Change gears stand on the front of a hobbing machine's gear case, and two doors close over them. We need the fixed frame between case and doors.

Measure from the case's front face, from the plinth it stands on, and from the left end, where another guard closes the space.
- The case offers four M10 holes 610 mm up, at 90, 390, 690 and 970 mm from the left. Its face ends 1030 mm from the left, short of the doors, and the space beyond must be closed too.
- The doors' rear edges lie 106 mm in front of the face. Their outline is 650 mm high and ends 1200 mm from the left, with a 70 mm radius at the upper right corner.
- The right door hangs on the frame's right side: hinges 120 and 455 mm up, each with two M5 screws 36 mm apart, 87 mm in front of the face.
- The gears' mountings need the face free to 1003 mm across and 500 mm up.
- It sees oil and knocks from heavy gears. 20 a year.

The plinth closes the bottom and the other guard the left end, so the frame needs only a top and a right side. I cast them as one bent wall 10 mm thick, with the doors' 70 mm corner outside. It is 104 mm deep, which leaves 2 mm to the doors.

At the back a flange, 13 mm thick, turns inward. Its upper strip takes the four M10 screws, each on a spot face 1 mm deep, so of the flange only the back and the foot need milling. The strip on the right is 185 mm wide, because it also closes the space beyond the end of the gear case. The opening left in the flange is 1005 mm wide and 585 mm high, with a 30 mm corner, and clears the gears' mountings.

The right side and the strip behind it stand on the plinth, on one foot milled square to the back, and the side carries the door. Its hinge holes are tapped straight through the 10 mm wall. Sand-cast iron suits 20 a year: a simple pattern, a rounded corner without welding, and a wall that takes a knock from a dropped gear.

The model, in OpenSCAD:

```openscad
// Gear chamber. The frame round the feed and lead change gears, on which the two front doors shut.
// It is drawn in the machine's coordinates: the left end lies at x = -1090 (BACK), the case's front face
// at y = -860 and the plinth's top at z = 375. The doors are toward -y.

$fn = 96;
eps = 0.01;

CLEARANCE = 11;    // M10
COUNTERBORE = 18;  // M10
SPOT_FACE = 1;     // depth of the seats that are cut for screw heads on castings
BACK = -1090;
PLINTH_H = 375;
CASE_X = [BACK, -60];
CASE_Y = [-860, -440];
DOOR_Y = [-1090, -965];
DOOR_Z = [PLINTH_H + 5, 1025];
DOOR_END = 110;
DOOR_R = 70;
SKIN = 10;
CHAMBER_BOLTS_GRIP = 12;
CHAMBER_BOLTS_X = [-1000, -700, -400, -120];
CHAMBER_BOLTS_Z = 985;
HINGE = [26, 60, 4];
HINGE_BOLTS_D = 5;
HINGE_BOLTS_LENGTH = 12;
HINGE_BOLTS_OFFSET = 18;
RIGHT_DOOR_HINGES_Z = [495, 830];

top = DOOR_Z[1];
front = DOOR_Y[1] + 1;
rear = CASE_Y[0];

// An outline in (x, z) from the left end and the plinth to a rounded corner at (x, z).
module outline(x, z, radius, over = 0) {
    low = [BACK - over, PLINTH_H - over];
    hull() {
        translate(low) square([x - radius - low[0], z - low[1]]);
        translate(low) square([x - low[0], z - radius - low[1]]);
        translate([x - radius, z - radius]) circle(radius, $fn = 192);
    }
}

// An outline in (x, z), extruded over span along y.
module prism(span) {
    translate([0, span[1], 0])
        rotate([90, 0, 0])
            linear_extrude(span[1] - span[0])
                children();
}

// The clearance holes of the chamber's screws, with spot faces for their heads.
module chamber_holes() {
    for (x = CHAMBER_BOLTS_X)
        translate([x, rear, CHAMBER_BOLTS_Z])
            rotate([90, 0, 0]) {
                translate([0, 0, -eps])
                    cylinder(d = CLEARANCE, h = CHAMBER_BOLTS_GRIP + 2 * eps);
                translate([0, 0, CHAMBER_BOLTS_GRIP])
                    cylinder(d = COUNTERBORE, h = SPOT_FACE + eps);
            }
}

// The tapped holes under the right door's hinges.
module hinge_holes() {
    depth = HINGE_BOLTS_LENGTH + HINGE_BOLTS_D / 2 - HINGE[2];
    for (z = RIGHT_DOOR_HINGES_Z, side = [-1, 1])
        translate([DOOR_END + eps, DOOR_Y[1] + HINGE_BOLTS_OFFSET, z + side * HINGE_BOLTS_OFFSET])
            rotate([0, -90, 0])
                cylinder(d = HINGE_BOLTS_D, h = depth + eps);
}

difference() {
    prism([front, rear])
        outline(DOOR_END, top, DOOR_R);
    prism([front - eps, rear - CHAMBER_BOLTS_GRIP - SPOT_FACE])
        outline(DOOR_END - SKIN, top - SKIN, DOOR_R - SKIN, eps);
    prism([front - eps, rear + eps])
        outline(CASE_X[1] - 25, top - 65, 30, 2 * eps);
    chamber_holes();
    hinge_holes();
}
```
